Four leads, 1.8 mm across, leave a motor side by side at 2.1 mm pitch, 6.25 mm behind the stator's rear face, and this piece must hold them, guard them from the metal edge and keep out whatever is 1 mm thick or more, as IP40 asks. It fills a notch in the rear cover that is 13 mm wide at its sill, 8.8 mm from the stator face, and 13.9 mm at that face, where the stator closes it; the cover's wall runs from about 26 to 28.2 mm off the motor's axis, and inside it an insulator's rim stands 4.8 mm high. The motor runs at about 85 °C, the piece may stand 3 mm proud of the wall, and 50,000 are fitted a year, drawn on from the leads' free ends.

It has to seal against two hard faces and round four leads without glue, so it is soft and oversize: EPDM, which stands the heat, pressed in a shut mould.

Its body is 9.8 mm high for a notch of 8.8 mm. Stator and cover squeeze it by a tenth, which closes the joint. The four holes are 1.5 mm for leads of 1.8 mm and grip them by 17%.

A flange outside, 15 × 10 × 1.2 mm, covers the notch's edges and stops the grommet from being pushed in. Two ears inside, 1.2 mm thick, reach about 0.9 mm past the notch's sides and stop it from being pulled out. The squeeze carries ears and holes toward the stator, so both are moulded 0.7 mm further from it than the leads call for. Moulded level with the leads, the ears would begin at 4.95 mm and sink 0.5 mm, about 0.35 mm into the insulator's rim, and the holes would sink 0.6 mm, to 5.6 mm, where the leads run at 6.25 mm. Instead the ears begin at 5.66 mm and the holes lie at 6.96 mm: squeezed to 8.8/9.8 of that, the ears begin at about 5.1 mm, clear of the rim, and the holes lie at 6.25 mm, in line with the leads. The mould parts behind the flange, and the ears are small enough to strip out.

CAD program (FreeCAD, mm):

```python
"""Grommet. Lies on the stator's rear face and fills the cap's notch: a flange outside, two ears inside, and a hole that grips each lead."""

import math
import FreeCAD as App
import Part
from FreeCAD import Vector

SIDE = 56.4
BODY_L = 76
FRONT_L = 10.5
EDGE = 0.3  # the squeezed ears clear the insulator's rim by half of this or more
SHEET = 0.5
STATOR_SHEETS = 109  # at the nominal thickness: the die gauges the strip and stacks to height
STACK_L = STATOR_SHEETS * SHEET
REAR_SEAT = FRONT_L + STACK_L
REAR_L = BODY_L - REAR_SEAT
INNER_DRAFT = 3
CAST_R = 1
NOTCH_W, NOTCH_SILL = 13, 2.2  # lead exit
WALL = 0.85
LINER_DRAFT = 0.5
RIM_AT, RIM_H = 25.1, 4.8  # the wall round the coil ends
SADDLE_H = 1.2
WIRE_D = 0.8  # the copper, drawn without its enamel
LAYERS = 4
END_PITCH = 0.95
FIRST_H = SADDLE_H + WIRE_D / 2
TOP_H = FIRST_H + (LAYERS - 1) * END_PITCH
LEAD_PITCH = 2.1
SLEEVE_D = 2.8
LEAD_H = TOP_H + (WIRE_D + SLEEVE_D) / 2  # behind the stator's rear face
GROMMET_FLANGE_W, GROMMET_FLANGE_T = 15, 1.2
GROMMET_SQUEEZE = 1  # drawn so far into the notch's sill: stator and cap squeeze it by 10%
GROMMET_HOLE_D = 1.5  # grips a lead all round, by 17%


def tan(angle):
    return math.tan(math.radians(angle))


def lead_notch(top):
    """The lead exit, from its sill up to top. Here z counts from the cover's outer face toward the stator; the grommet turns it over, to count from the stator."""
    flare = (top - NOTCH_SILL) * tan(INNER_DRAFT)
    x = RIM_AT - 1
    section = Part.makePolygon([
        Vector(x, -NOTCH_W / 2, NOTCH_SILL),
        Vector(x, NOTCH_W / 2, NOTCH_SILL),
        Vector(x, NOTCH_W / 2 + flare, top),
        Vector(x, -NOTCH_W / 2 - flare, top),
        Vector(x, -NOTCH_W / 2, NOTCH_SILL),
    ])
    notch = Part.Face(section).extrude(Vector(SIDE / 2 - RIM_AT + 2, 0, 0))
    corners = [e for e in notch.Edges
               if abs(e.CenterOfMass.z - NOTCH_SILL) < 0.01 and abs(e.CenterOfMass.y) > 1]
    return notch.makeFillet(CAST_R, corners)


def rounded_plate(thickness, width, height, radius, corner):
    """A plate across the x axis, its four corners rounded."""
    plate = Part.makeBox(thickness, width, height, corner)
    return plate.makeFillet(radius, [e for e in plate.Edges if e.BoundBox.XLength > thickness / 2])


inside, high = RIM_AT + WALL + RIM_H * tan(LINER_DRAFT), REAR_L - NOTCH_SILL
moulded_at = LEAD_H * (high + GROMMET_SQUEEZE) / high  # height of ears and holes, which the squeeze brings down to the leads

plug = lead_notch(REAR_L + GROMMET_SQUEEZE)
plug.rotate(Vector(0, 0, 0), Vector(1, 0, 0), 180)
plug.translate(Vector(0, 0, REAR_L + GROMMET_SQUEEZE))
plug = plug.common(Part.makeBox(SIDE / 2 - inside, SIDE, SIDE, Vector(inside, -SIDE / 2, -SIDE / 2)))

flange = rounded_plate(GROMMET_FLANGE_T, GROMMET_FLANGE_W, high + GROMMET_FLANGE_T, CAST_R,
                       Vector(SIDE / 2, -GROMMET_FLANGE_W / 2, 0))

ear_w, ear_h = GROMMET_FLANGE_W - NOTCH_W, 2 * (LEAD_H - RIM_H) - EDGE
ears = [rounded_plate(GROMMET_FLANGE_T, ear_w, ear_h, CAST_R / 2,
                      Vector(inside - GROMMET_FLANGE_T, y - ear_w / 2, moulded_at - ear_h / 2))
        for y in (-NOTCH_W / 2, NOTCH_W / 2)]

holes = [Part.makeCylinder(GROMMET_HOLE_D / 2, SIDE, Vector(inside, (i - 1.5) * LEAD_PITCH, moulded_at), Vector(1, 0, 0))
         for i in range(4)]

grommet = plug.multiFuse([flange] + ears).removeSplitter()
grommet = grommet.cut(Part.makeCompound(holes))

result = grommet
Part.show(result)
```
